- Left support on a swinging chain case for the base pin of the lift cylinder; it also carries the gear lever's two lugs.
- Datum: the pin's axis, x to the rear, z up, in mm.
- Pin: 20 mm. The opposite support is 10 mm thick, and both stand directly on the case's side walls.
- Case: its flat wall begins about 54 mm from the pin, below an edge that rises 26 degrees toward the front.
- Two round bearing housings, 82 mm across, stand out of that wall at (9, -130) and (-93, -78).
- Lever lugs: feet 6 x 28 mm, centred at (93, -96) and (-44, -72), on the outer face.
- Load: 6.3 kN at the pin, half the cylinder's push at 100 bar.
- Outdoors, in thrown soil. 400 a year.

Everything this part holds lies in one plane against the case, so a flat plate does it: laser-cut S235, welded to the wall. I make it 10 mm thick like the opposite support, so the pin is held evenly. The pin then presses with 6,300 / (20 x 10) = 31.5 MPa.

The outline is a band around three circles: 23 mm radius at the pin, 20 and 22 mm at the two lug feet. The feet reach 14 mm each way, so the rear one has room for a weld all round. The front one's lower front corner hangs 0.5 mm over the arc that is cut around the front bearing housing. That lug is therefore welded along its rear side and across both ends, with a 3 mm fillet (2.1 mm throat), but not along its front. Say a hand pushes the lever forward with 100 N, 200 mm above the lever's pin, which lies 50 mm out from the plate. The 28 mm rear weld alone then takes 100 x 50 / (6 x 28 x 2.1) = 14 MPa from the push. The lugs are 139 mm apart, so the tilt adds 100 x 200 / 139 x 50 / (2.1 x 28² / 6) = 26 MPa. Together that is 40 MPa, which is little for a weld in S235. The same outline makes the plate about 170 mm wide where it meets the case. There the pin's load, 54 mm out, bends it with only 7 MPa.

Two arcs of 45 mm radius are cut away around the bearing housings and leave 4 mm of room. The pin hole is 20.2 mm. It is reamed in a jig after welding, so that it lines up with the other support.

CAD program (CadQuery, mm):

```python
"""Mast cheek. x runs to the rear, y up and z out from the case, whose wall is at z = 0; the pin's axis is at MAST, not at the origin."""

import math
import cadquery as cq

PIVOT = (90, 320)
ROTOR = (-578, 252)
UPPER_C = 300
LOWER_C = 392.5
MODULE = 2.5
HIGH = (22, 70)
GEAR_C = MODULE * sum(HIGH) / 2
RAIL_BACK = 72
BOX_PLATE_T = 10
MAST = (-187, 586)
PIN_D = 20
LEVER_LEAN = 10
LEVER_ARM = 69
LEVER_FRONT = 122


def cos(a):
    return math.cos(math.radians(a))


def sin(a):
    return math.sin(math.radians(a))


def polar(p, r, a):
    return (p[0] + r * cos(a), p[1] + r * sin(a))


def heading(p, q):
    return math.degrees(math.atan2(q[1] - p[1], q[0] - p[0]))


def laps(rings):
    """For a band laid anticlockwise round (centre, radius) circles: each circle with the angle at which the band meets it, and the angle that it turns there."""
    normals = [heading(c, d) - math.degrees(math.acos((r - s) / math.dist(c, d))) for (c, r), (d, s) in zip(rings, [*rings[1:], rings[0]])]
    return [(c, r, a, (b - a) % 360) for (c, r), a, b in zip(rings, [normals[-1], *normals], normals)]


def wrap(circles):
    """The outline of a band laid anticlockwise round (centre, radius) circles."""
    outline = cq.Workplane("XY")
    for i, (c, r, a, turn) in enumerate(laps(circles)):
        start, middle, end = (polar(c, r, a + turn * k / 2) for k in range(3))
        outline = outline.lineTo(*start) if i else outline.moveTo(*start)
        outline = outline.threePointArc(middle, end)
    return outline.close()


UPPER_LEG = UPPER_C + GEAR_C
SPAN = math.dist(PIVOT, ROTOR)
LEG = heading(PIVOT, ROTOR) - math.degrees(math.acos((SPAN**2 + UPPER_LEG**2 - LOWER_C**2) / (2 * SPAN * UPPER_LEG)))
PINION, WHEEL, RAIL = (polar(PIVOT, r, LEG) for r in (UPPER_C, UPPER_LEG, UPPER_C - RAIL_BACK))
ROCKER = polar(RAIL, LEVER_ARM, 90 - LEVER_LEAN)
LUG_AT = (-10.5, LEVER_FRONT + 6.5)  # the lever's two lugs, along its pin


def lug_foot(along):
    return polar(ROCKER, along + 3, 180 - LEVER_LEAN)


CHEEK = [(lug_foot(LUG_AT[0]), 20), (MAST, 23), (lug_foot(LUG_AT[1]), 22)]
BOSS_D = 82

cups = cq.Workplane("XY").pushPoints([PINION, WHEEL]).circle(BOSS_D / 2 + 4).extrude(BOX_PLATE_T)  # round the bearing cups
pin = cq.Workplane("XY").pushPoints([MAST]).circle((PIN_D + 0.2) / 2).extrude(BOX_PLATE_T)

result = wrap(CHEEK).extrude(BOX_PLATE_T).cut(cups).cut(pin)
```
